We need the leg that holds a drone's compass clear of the body and its currents. Two of them stand in an A, each sloping at 30 degrees to the level, and carry a 45 g compass on a light plastic seat of about 11 g.

Measure from the lower socket's floor, along the slope. The lower socket is a round hole of 6.55 mm, 12 mm deep, in a plastic foot. The upper one has the same bore and depth in the compass seat, and its floor lies 129 mm from the datum. The compass lead runs outside.

Expect rain, vibration and landings of 10 g. Nothing here may disturb a compass. We build 50 drones a year, so 100 pieces.

A compass rules out steel, so I take aluminium. The load is small: compass and seat weigh 56 g, which at 10 g is 5.5 N, shared by two struts. At 30 degrees each carries 2.75 / sin 30° = 5.5 N along its length.

Stock tube of 6.35 mm fits the 6.55 mm sockets and leaves 0.1 mm all round for adhesive. A 1 mm wall makes it about 6 g; a solid rod would weigh 11 g and gain nothing useful.

It is 129 mm long, so both ends reach their socket floors and the floors set the compass's height. The ends are cut square and there are no holes, because the bond holds it. Sawing is then the only shaping step. Anodising protects it from rain.

The part in FreeCAD (millimetres):

```python
"""Strut. A plain sawn tube from z = 0 up, without cross holes. Its ends are alike, so either may go into the lower socket."""

import math
import FreeCAD as App
import Part
from FreeCAD import Vector


def sin(degrees):
    return math.sin(math.radians(degrees))


def cos(degrees):
    return math.cos(math.radians(degrees))


ARMS = 6
SIDE_ROOT_R, SLANT_ROOT_R = 290, 330  # outer faces of the arm roots
STRUT_D = 6.35
STRUT_WALL = 1
STRUT_SLOPE = 30
ROOT_SCREW_X = (-8, -36)
ROOT_SCREW_Y = 16.5


def root_radius(arm):
    return SLANT_ROOT_R if arm % 3 else SIDE_ROOT_R


def at_root(arm, x, y):
    """A point given along and across an arm from its root's face, in the plan of the body."""
    r, angle = root_radius(arm) + x, 360 / ARMS * arm
    return r * cos(angle) - y * sin(angle), r * sin(angle) + y * cos(angle)


STRUT_FOOT = at_root(5, ROOT_SCREW_X[0], -ROOT_SCREW_Y)  # on the inner front screw of a front root
STRUT_START = (9, 6)
STRUT_SEAT_X = 26
STRUT_L = (STRUT_FOOT[0] - STRUT_START[0] - STRUT_SEAT_X) / cos(STRUT_SLOPE)
d = STRUT_D
wall = STRUT_WALL
length = STRUT_L

tube = Part.makeCylinder(d / 2, length).cut(Part.makeCylinder(d / 2 - wall, length))

result = tube
Part.show(result)
```
